Design the hoop by which a 24 kg press hangs upside down from a hook.

It swings on a 14 mm shaft under the press. Datum: the shaft's middle. Legs stand at both ends with their inner faces at ±44 mm, and the hoop's ends must fit between them. The feet reach 26 mm below the shaft, and the hook needs at least 60 mm of room beyond them. The press's round barrel has a radius of 64 mm; with the hoop folded to the side, a gloved hand should fit between barrel and hoop.

Folded, it lies on the ground and may reach 130 mm from the shaft. It gets dropped, dragged and rained on. 400 a year.

Bent rod suits a plain hoop at this volume: 12 mm S235, two sides that stand 75 mm apart at the eyes and splay to 122 mm, and a shallow arched crown between them. The tightest bends have a radius of 18 mm, easy to bend cold.

The centre of the crown is 122 mm from the shaft. Hanging, that leaves 116 − 26 = 90 mm for the hook beyond the feet. Folded, it slopes down to the ground, leaves 50 mm free beside the barrel and reaches 126 mm.

A gloved hand is about 100 mm across and 40 mm thick. Parallel sides 75 mm apart would leave it only 75 − 12 = 63 mm, 37 mm too narrow, and a crown 108 mm from the shaft would stand 4 mm too close to the barrel. So the sides splay to 122 − 12 = 110 mm inside, starting 40 mm from the shaft, where they clear the feet. They splay at 45° and the crown is nearly flat, so that the opening is still 41 mm deep across the hand's full width.

The ends are hammered flat instead of welding on eyes. A 12 mm rod spreads to about 4.8 by 23.5 mm, which leaves 4.5 mm each side of a 14.5 mm hole. Each eye carries 120 N on 43 mm², about 3 MPa. Chrome plating keeps off rust.

The model, in CadQuery:

```python
"""Bail."""

import cadquery as cq

BAIL_D = 12
BAIL_REACH = 122
SPLAY_X, SPLAY_Y = 40, 61  # where the sides start to splay, and how far out they go
BEND_R, CROWN_R = 18, 300
EYE_Y = 37.5
EYE_L, EYE_END, EYE_HOLE = 24, 12, 14.5

flat = EYE_END - EYE_L
round_x = flat - 1.2 * BAIL_D

# each side splays at 45 degrees, between two bends
run = BEND_R * 0.5**0.5
shift = BEND_R - run
slant = SPLAY_Y - EYE_Y - 2 * shift
side_x = -SPLAY_X - 2 * run - slant

# the corners run smoothly into the crown's arch
arch_x, corner_y = CROWN_R - BAIL_REACH, SPLAY_Y - BEND_R
corner_x = arch_x - ((CROWN_R - BEND_R) ** 2 - corner_y**2) ** 0.5
scale = CROWN_R / (CROWN_R - BEND_R)
crown_x, crown_y = arch_x + (corner_x - arch_x) * scale, corner_y * scale

path = (
    cq.Workplane("XY")
    .moveTo(round_x, -EYE_Y)
    .lineTo(-SPLAY_X, -EYE_Y)
    .tangentArcPoint((-run, -shift))
    .line(-slant, -slant)
    .tangentArcPoint((-run, -shift))
    .lineTo(corner_x, -SPLAY_Y)
    .tangentArcPoint((crown_x, -crown_y), relative=False)
    .threePointArc((-BAIL_REACH, 0), (crown_x, crown_y))
    .tangentArcPoint((corner_x, SPLAY_Y), relative=False)
    .lineTo(side_x, SPLAY_Y)
    .tangentArcPoint((run, -shift))
    .line(slant, -slant)
    .tangentArcPoint((run, -shift))
    .lineTo(round_x, EYE_Y)
)
bail = (
    cq.Workplane("YZ", origin=(round_x, -EYE_Y, 0))
    .circle(BAIL_D / 2)
    .sweep(path)
)

for y in (-EYE_Y, EYE_Y):  # ends hammered flat
    taper = (
        cq.Workplane("YZ", origin=(round_x, y, 0))
        .circle(BAIL_D / 2)
        .workplane(offset=flat - round_x)
        .rect(0.4 * BAIL_D, 1.96 * BAIL_D)
        .loft()
    )
    eye = (
        cq.Workplane("YZ", origin=(flat, y, 0))
        .rect(0.4 * BAIL_D, 1.96 * BAIL_D)
        .extrude(EYE_L)
    )
    bail = bail.union(taper).union(eye)

pin_hole = cq.Workplane("XZ").circle(EYE_HOLE / 2).extrude(1.5 * EYE_Y, both=True)

result = bail.cut(pin_hole)
```
